Design the front, sloping desk and top of an operator's console, which sits between two flat side walls 448 apart. Heights are from the deck, depths from the front face.

The profile follows the side walls: upright to 878, then 26° from level up to 1,040, then level back to 559.5.

Fitted to it:
- A front door of about 6 kg, 400 wide, from 8 to 875 high. It hangs on this front and seals against it with foam along its edge. The hinges need 40 mm of wall inside the door's side edges, and the seal 22 mm at top and bottom.
- A screen tray, 384 wide × 310, centred 180 up the slope. Its screen and buttons reach through into the console.
- Two signal lamps on top, 142 either side of the middle and 483 back: M4 screws on a 54 square and a 5 mm cable each.

Indoors, with cardboard dust. 150 a year.

Three faces meet at two corners that operators see and lean on. I make them from one 2 mm DC01 sheet, laser cut and bent twice with a 2 mm inside radius. That leaves no weld to grind along those corners, and the side walls close both edges.

The door's opening is 320 × 823, which leaves the 40 mm of wall for the hinges and 22 mm for the seal. Its top edge stays 25 mm below the first bend, so the bend doesn't pull it out of shape.

The desk's opening is 354 × 286. The tray covers it by 15 mm at the sides and 12 at top and bottom, and is welded down there.

On top, eight 5.4 mm holes take pressed-in M4 nuts, so that nobody has to reach up under the roof to hold a loose nut. Two 14 mm holes leave room for a bush round each lamp's cable.

The model, in FreeCAD:

```python
"""Console hood. z = 0 is the floor, 120 below the deck; y = 0 is the front face, and x = 0 the middle."""

import FreeCAD as App
import Part
from FreeCAD import Vector
from math import cos, radians, sin, tan

BASE_H = 120
CAB_W = 452
CAB_TOP = 1160
CAB_T = 2
CAB_BEND = 2
CAB_X = CAB_W / 2
DESK_Z, DESK_ANGLE = 998, 26
DESK_Y = (CAB_TOP - DESK_Z) / tan(radians(DESK_ANGLE))
SEAM_Y, SEAM_GAP = 560, 1
DOOR_Z, DOOR_LAP, HINGE_LAP = 128, 22, 40
END_DOOR_W = 400
FRONT_DOOR_H = 867
DESK_PANEL = (384, 310)
DESK_PANEL_S = 180
LAMP_X, LAMP_Y, LAMP_PITCH, LAMP_HOLE = 142, 483, 54, 14
CLINCH = {4: (5.4, 7.9, 2), 5: (6.4, 8.7, 2), 6: (8.7, 11, 4)}  # self-clinching nuts: hole, body, height


def corners(w, at=(0, 0)):
    return [(at[0] + a * w / 2, at[1] + b * w / 2) for a in (-1, 1) for b in (-1, 1)]


def oblong(w, h, radius, z0, z1, placement, at=(0, 0)):
    """Block with rounded corners, from z0 to z1 along the normal of its placement."""
    block = Part.makeBox(w, h, z1 - z0, Vector(at[0] - w / 2, at[1] - h / 2, z0))
    uprights = [e for e in block.Edges if e.BoundBox.ZLength > (z1 - z0) / 2]
    return block.makeFillet(radius, uprights).transformed(placement.toMatrix())


def holes(d, depth, at, z):
    return [Part.makeCylinder(d / 2, depth + 2, Vector(x, y, z - depth - 1)) for x, y in at]


FRONT = App.Placement(Vector(0, 0, 0), App.Rotation(Vector(1, 0, 0), 90))
DESK = App.Placement(
    Vector(0, DESK_PANEL_S * cos(radians(DESK_ANGLE)), DESK_Z + DESK_PANEL_S * sin(radians(DESK_ANGLE))),
    App.Rotation(Vector(1, 0, 0), DESK_ANGLE),
)
LAMP_SCREWS = [p for side in (-1, 1) for p in corners(LAMP_PITCH, at=(side * LAMP_X, LAMP_Y))]
CONSOLE_PATH = [(0, BASE_H), (0, DESK_Z), (DESK_Y, CAB_TOP), (SEAM_Y - SEAM_GAP / 2, CAB_TOP)]


def folded(path, t, radius, x0, x1):
    """Sheet from x0 to x1 whose outside follows the path of (y, z) points, turning right."""
    outside = [Vector(x0, y, z) for y, z in path]
    ways = [(b - a).normalize() for a, b in zip(outside, outside[1:])]
    rights = [Vector(0, w.z, -w.y) for w in ways]
    inside = [p + (a + b) * (t / (1 + a.dot(b))) for p, a, b in zip(outside, [rights[0], *rights], [*rights, rights[-1]])]
    section = Part.Face(Part.makePolygon([*outside, *reversed(inside), outside[0]]))
    sheet = section.extrude(Vector(x1 - x0, 0, 0))
    for points, r in ((outside, radius + t), (inside, radius)):
        bends = [p + Vector((x1 - x0) / 2, 0, 0) for p in points[1:-1]]
        edges = [e for e in sheet.Edges if any(e.CenterOfMass.distanceToPoint(p) < 0.01 for p in bends)]
        sheet = sheet.makeFillet(r, edges)
    return sheet


def make_console_hood():
    hood = folded(CONSOLE_PATH, CAB_T, CAB_BEND, CAB_T - CAB_X, CAB_X - CAB_T)
    cuts = [
        oblong(END_DOOR_W - 2 * HINGE_LAP, FRONT_DOOR_H - 2 * DOOR_LAP, 10, -CAB_T - 1, 1, FRONT, (0, DOOR_Z + FRONT_DOOR_H / 2)),
        oblong(DESK_PANEL[0] - 30, DESK_PANEL[1] - 24, 10, -CAB_T - 1, 1, DESK),
    ]
    cuts += holes(CLINCH[4][0], CAB_T, LAMP_SCREWS, CAB_TOP)
    cuts += holes(LAMP_HOLE, CAB_T, [(-LAMP_X, LAMP_Y), (LAMP_X, LAMP_Y)], CAB_TOP)
    return hood.cut(cuts)


result = make_console_hood()
Part.show(result)
```
